Two turning eyeballs lie in half-open bearings at the back of a toy's ABS face. One cover must close these bearings from behind. The datum is the point midway between the eyes' centres.

- The eyes' upright axes are 5.15 mm to each side. The eyeballs are 10 mm across and cut flat 1.4 mm behind these axes; at full swing their rims reach 2.6 mm back. Spindles of 1.6 mm run from 5.2 to 6.65 mm above and below. The face's bearing pads end in the plane of these axes.
- The face has two holes of 1.17 mm for the cover, 2.9 mm to each side and 6.95 mm below.
- Both eyes have a crank to the rear. At full swing these leave a gap of 3.3 mm between them, up to 5.6 mm back. A link sweeps to within 6.6 mm of the axes.
- When the head is shut, a rib of its rear half stands 5.7 mm back on the middle line, from 1.2 mm below the datum to 4.2 mm above.
- A finger may press each eye inward with 10 N, and the eyes must still turn freely.
- 200,000 a year.

Four bearings have to be closed at once, round two moving cranks, so I make one ABS frame: a pair of pads above, a pair below, and a single spine between.

Each pad has half of a 1.8 mm bearing, 2.6 mm deep front to back. The spine is 2.2 mm wide, which passes between the cranks. It is 2.8 mm deep and ends 5.6 mm back, clear of the link and 0.1 mm short of the head's rib.

That rib takes the load. With both eyes pressed, 10 N acts on the lower pads, about 4.9 mm below the rib's end: 49 N·mm on 2.9 mm³ is 17 MPa.

Two 1.2 mm dowels press into the face's holes and hold the frame until the head is shut. It goes on dry, because solvent here could creep into the bearings and weld the spindles.

The part in build123d (millimetres):

```python
"""Eye carrier. Shuts the spindles' seats. It is pressed on dry, and the head's keeper rib backs its spine.
The origin lies 7.4 mm behind and 1 mm above the point midway between the eyes' centres; y points to the rear, z up."""

from math import radians, tan
from build123d import *

WALL = 1.2
DRAFT = 1
PLAY = 0.1
LEAD = 0.3
SMALL_DOWEL_D = 1.2
DOWEL_L = 1.6
EYE_X = 5.15
EYE_AT = (-7.4, -1)
EYE_R = 5
EYE_SPINDLE_D = 1.6
EYE_SEAT = 5.35
PAD_INNER, PAD_OUTER, PAD_T, CARRIER_FOOT, CARRIER_T, SPINE, CARRIER_DOWEL_X = 1.4, 6.85, 1.4, 2.8, 2.6, (2.2, 2.8), 2.9  # spine: wide, deep
Y = Vector(0, 1, 0)
Z = Vector(0, 0, 1)


def peg(at, way, d, length, draft=DRAFT):
    """A round boss or hole, d across at its start, that narrows by its draft."""
    plane, end = Plane(origin=at, z_dir=way), d / 2 - length * tan(radians(draft))
    return Solid.make_cone(d / 2, end, length, plane) if draft else Solid.make_cylinder(d / 2, length, plane)


def pin(at, way, d, length, draft=0):
    """A pin with a lead-in at its tip."""
    body = peg(at, way, d, length, draft)
    tip = max(body.edges().filter_by(GeomType.CIRCLE), key=lambda e: e.arc_center.dot(Vector(way)))
    return body.chamfer(LEAD, None, [tip])


def block(low, high):
    return Solid.make_box(*(Vector(high) - Vector(low)), Plane(low))


def oblong(u0, v0, u1, v1):
    return [(u0, v0), (u1, v0), (u1, v1), (u0, v1)]


def prism(plane, corners, length, draft=0):
    face = Face(Wire.make_polygon([plane.from_local_coords(c) for c in corners]))
    face = face if face.normal_at().dot(plane.z_dir) * length > 0 else -face
    return Solid.extrude_taper(face, plane.z_dir * length, draft) if draft else Solid.extrude(face, plane.z_dir * length)


PAD_SPANS = ((EYE_AT[1] + EYE_SEAT, EYE_AT[1] + EYE_SEAT + PAD_T), (EYE_AT[1] - EYE_SEAT - PAD_T, EYE_AT[1] - EYE_SEAT))
CARRIER_DOWELS = [Vector(s * CARRIER_DOWEL_X, EYE_AT[0], EYE_AT[1] - EYE_SEAT - CARRIER_FOOT / 2 - 0.2) for s in (1, -1)]
SPINE_Y = EYE_AT[0] + CARRIER_T + 0.2


def eye_pads(length, draft):
    """The pads above and below the eyes, from the plane of their spindles."""
    return [prism(Plane.XZ.offset(-EYE_AT[0]), oblong(s * PAD_INNER, low, s * PAD_OUTER, high), length, draft) for low, high in PAD_SPANS for s in (1, -1)]


def spindle_seats():
    start, ends = EYE_R - 0.5, ((1, EYE_SEAT + PAD_T + PLAY), (-1, EYE_SEAT + CARRIER_FOOT + 0.6))
    return [peg((s * EYE_X, EYE_AT[0], EYE_AT[1] + way * start), Z * way, EYE_SPINDLE_D + 2 * PLAY, end - start, 0) for s in (1, -1) for way, end in ends]


y, (wide, deep), (low, high) = EYE_AT[0], SPINE, (PAD_SPANS[1][1] - CARRIER_FOOT - 0.2, PAD_SPANS[1][1])
with BuildPart() as part:
    add(eye_pads(-CARRIER_T, 0))
    add([block((s * CARRIER_DOWEL_X - WALL, y, low), (s * CARRIER_DOWEL_X + WALL, y + CARRIER_T, high)) for s in (1, -1)])
    add([block((-CARRIER_DOWEL_X, y + 1, a), (CARRIER_DOWEL_X, SPINE_Y + deep, b)) for a, b in PAD_SPANS])
    add(block((-wide / 2, SPINE_Y, PAD_SPANS[1][0]), (wide / 2, SPINE_Y + deep, PAD_SPANS[0][1])))
    add(spindle_seats(), mode=Mode.SUBTRACT)
    add([pin(at + Y, -Y, SMALL_DOWEL_D, 2 * DOWEL_L) for at in CARRIER_DOWELS])

result = part.part
```
